In a robot joint, this hollow shaft takes 2.6 N m at up to 3,000 rpm from a motor's magnet ring to a reducer whose input face, the datum, has a 29 mm bore and six M3 threads, 4.5 mm deep, on a 35.5 mm circle. Going away from the reducer it carries the magnet ring (bore 51, from 0 to 27 mm), a 50 x 65 x 7 ball bearing from 31.5 mm, a brake clutch of 43.3 mm bore from 38.5 to 43.5 mm, whose pressure plate is driven by three flats 20.65 mm from the axis, and an encoder ring of 27 mm bore with three M2.5 screws on a 35.5 mm circle. A 22 mm cable tube turns slowly inside, the assembled rotor must pass a 65 mm bore from the encoder's side, and 300 shafts are needed a year.

Every neighbour sits on one axis, so the shaft is turned from 7075-T6 bar, then drilled and tapped, and its three flats are milled. Its 25 mm bore clears the cable tube by 1.5 mm all round.

A 28.97 mm pilot centres it in the reducer. The magnets' seat is 50.96 mm, with room for adhesive. A 54 mm collar stops the magnets from one side and the bearing from the other, and still passes the 65 mm bore. The bearing's journal is 50.01 mm, a light press fit.

Six M3x30 screws reach the reducer from the encoder's end. Their heads sit in 6 mm counterbores 17.5 mm deep, under the encoder ring. The counterbores leave only 0.75 mm of wall at the 43 mm clutch seat, so the three flats, each 1 mm deep, are placed between them. The M2.5 threads also lie between the counterbores.

A 26.98 mm spigot, 1.5 mm long, centres the encoder ring.

CAD program (CadQuery, mm):

```python
"""Large rotor shaft. The reducer's input face, the brief's datum, is at z = -8.5; the encoder's end is up."""

import cadquery as cq

seam, band = 69, 6
gear_outz, gear_l, gear_bore, gear_ipcd = 21, 55.5, 29, 35.5
motor_stack, motor_head, motor_bore = 23, 5.5, 51
bearing = (50, 65, 7)
hub_bore, hub_screw = 25, 30
ring_bore, ring_pcd = 27, 35.5
clutch_d = 43
HUB_SCREWS = 6
BEARING_PRESS = 0.01
WHEEL_T = 2
RING_SPIGOT = 1.5
RING_PLAY = 0.02
LINING_T = 0.5
PRESSURE_T = 0.8
CLUTCH_FLAT = 1
CLUTCH_FLAT_ANGLE = 90
SHIM_T = 0.2
SPRING_H = 1

output = band - seam  # the reducer's output face, and the end of the housing's skirt
seat_z = output + gear_outz
input_z = seat_z + gear_l - gear_outz - 1
stack_top = input_z + 2 + motor_stack
wall_under = stack_top + motor_head + 1
clutch = wall_under + bearing[2]  # the clutch stands on the journal's end and the bearing's inner ring
wheel = clutch + SHIM_T + SPRING_H + PRESSURE_T + LINING_T
hub_end = wheel + WHEEL_T + LINING_T
PITCH = {2.5: 0.45}
CLEAR = {3: 3.4}


def tap_drill(m, depth):
    """Diameter and full depth of the drill for a blind thread."""
    return m - PITCH[m], depth + 2 * PITCH[m]


def tapped(m, depth):
    """Blind threads, with the drill's hole under them."""
    d, drilled = tap_drill(m, depth)
    return (
        cq.Workplane("XZ")
        .polyline([(0, 0), (m / 2, 0), (m / 2, -depth), (d / 2, -depth), (d / 2, -drilled), (0, -drilled - 0.3 * d)])
        .close()
        .revolve(360, (0, 0, 0), (0, 1, 0))
        .val()
    )


# Where the heads of the rotor shaft's screws bear.
hub_head = input_z + hub_screw - 4

# Of the pilot, the magnets' seat, the collar and the bearing's journal.
pilot = gear_bore / 2 - 0.015
seat = motor_bore / 2 - 0.02
shoulder = max(motor_bore, bearing[0]) / 2 + 1.5
journal = (bearing[0] + BEARING_PRESS) / 2

bore, z1, z2 = hub_bore / 2, stack_top + 2, wall_under
spigot, end = (ring_bore - RING_PLAY) / 2, hub_end + RING_SPIGOT  # centres the encoder ring

# Half a section (radius, z), to be revolved about z.
shaft = (
    cq.Workplane("XZ")
    .polyline([
        (bore, input_z - 3),
        (pilot - 0.3, input_z - 3), (pilot, input_z - 3 + 0.3),
        (pilot, input_z),
        (seat - 0.4, input_z), (seat, input_z + 0.4),
        (seat, z1), (shoulder, z1), (shoulder, z2), (journal, z2),
        (journal, clutch - 0.3), (journal - 0.3, clutch),
        (clutch_d / 2, clutch),
        (clutch_d / 2, hub_end - 0.3), (clutch_d / 2 - 0.3, hub_end),
        (spigot, hub_end),
        (spigot, end - 0.3), (spigot - 0.3, end),
        (bore, end),
    ])
    .close()
    .revolve(360, (0, 0, 0), (0, 1, 0))
)

# Three places on the clutch's seat; x points outward.
clutch_flats = (
    cq.Workplane("XY", origin=(0, 0, clutch))
    .polarArray(clutch_d / 2, CLUTCH_FLAT_ANGLE, 360, 3)
    .rect(2 * CLUTCH_FLAT, clutch_d / 2)
    .extrude(hub_end - clutch)
)
shaft = shaft.cut(clutch_flats)

hub_face = cq.Workplane("XY", origin=(0, 0, hub_end))
shaft = (
    shaft.copyWorkplane(hub_face)
    .polarArray(gear_ipcd / 2, 0, 360, HUB_SCREWS)
    .cboreHole(CLEAR[3], 6, hub_end - hub_head)
)

thread = tapped(2.5, 5.5)
ring_screws = hub_face.polarArray(ring_pcd / 2, 30, 360, 3).eachpoint(
    lambda loc: thread.moved(loc), useLocalCoordinates=True
)
result = shaft.cut(ring_screws)
```
